A toothed belt is held down by this roller before it climbs to a drive pulley. The pulley has no flanges, so the roller also keeps the belt on track. Datum: the roller's axis and mid-width.
- Belt: 40 wide, smooth back against the roller, 1.5 thick above its teeth. Its straight run lies with the back 25 mm from the axis. Its cords allow back rollers from 50 mm.
- Bearings: two 6203, outside 40, width 12, outer faces at ±22.
- Housing walls at ±25. Below, the roller dips into a channel 46 wide whose floor is 30 mm from the axis.
- The pulley, radius 31.3, comes as close as 60.5 mm between axes.
- Load up to 3.4 kN, fixed in direction, at about 370 rpm; surroundings up to 40 °C.
- 800 a year.

The belt's height fixes the tread at 50 mm, just what its cords allow. I turn the roller from 6061 and hard anodise it against wear by the belt. The bearing seats are masked, as a layer 0.04 mm thick would narrow them by 0.04 mm.

The tread is 41 mm wide, half a millimetre more than the belt on each side. Flanges 2 mm high cover the full 1.5 mm of its back. At 54 mm across they clear the pulley by 2.2 mm and the channel floor by 3 mm. Their inner faces flare slightly to lead the belt in.

The load stands still while the outer rings turn, and a loose ring would creep. The seats are therefore 39.97 mm, a press fit of 0.03 mm. Aluminium outgrows steel by about 0.44 µm per degree here, so 30 degrees of warming costs 0.013 mm of it. The loosest pair can't spare that: a P7 seat may measure 39.983 mm and a ring 39.989 mm, which grips by 0.006 mm when cold and is loose by 0.007 mm when warm. The press fit alone therefore doesn't hold every ring, so I have both pressed in with retaining compound on the seats, which bonds the ring where the grip is lost. Seats and rings are degreased first, the film is kept thin so that none gets into the bearings, and it cures before the belt runs. Each seat is 12 mm deep and ends at a shoulder formed by the 35 mm bore. Some 5 mm of wall remains under the tread.

The part in CadQuery (millimetres):

```python
"""Roller. Its flanges guide the belt onto the pulley; P7 seats for two 6203 bearings"""

import cadquery as cq

LEAD_IN = 0.5
ROLLER_BEARING = (17, 40, 12, 24.4)
ROLLER_D, ROLLER_W, ROLLER_BORE, ROLLER_SEAT_D = 50, 44, 35, 39.97
ROLLER_FLANGE_D, TREAD_W, FLANGE_FLARE = 54, 41, 0.4
RING_EDGE = 0.3

half, seat, flange, c = ROLLER_W / 2, ROLLER_SEAT_D / 2, ROLLER_FLANGE_D / 2, LEAD_IN
upper = [(ROLLER_D / 2, TREAD_W / 2), (flange, TREAD_W / 2 + FLANGE_FLARE), (flange, half - RING_EDGE), (flange - RING_EDGE, half),
         (seat + c, half), (seat, half - c), (seat, half - ROLLER_BEARING[2]), (ROLLER_BORE / 2, half - ROLLER_BEARING[2])]
# Turned from 6061 and hard anodised, with the seats masked; the bearings are pressed in with retaining compound
result = (
    cq.Workplane("XZ")
    .polyline(upper + [(r, -z) for r, z in reversed(upper)])
    .close()
    .revolve(360, (0, 0, 0), (0, 1, 0))
)
```
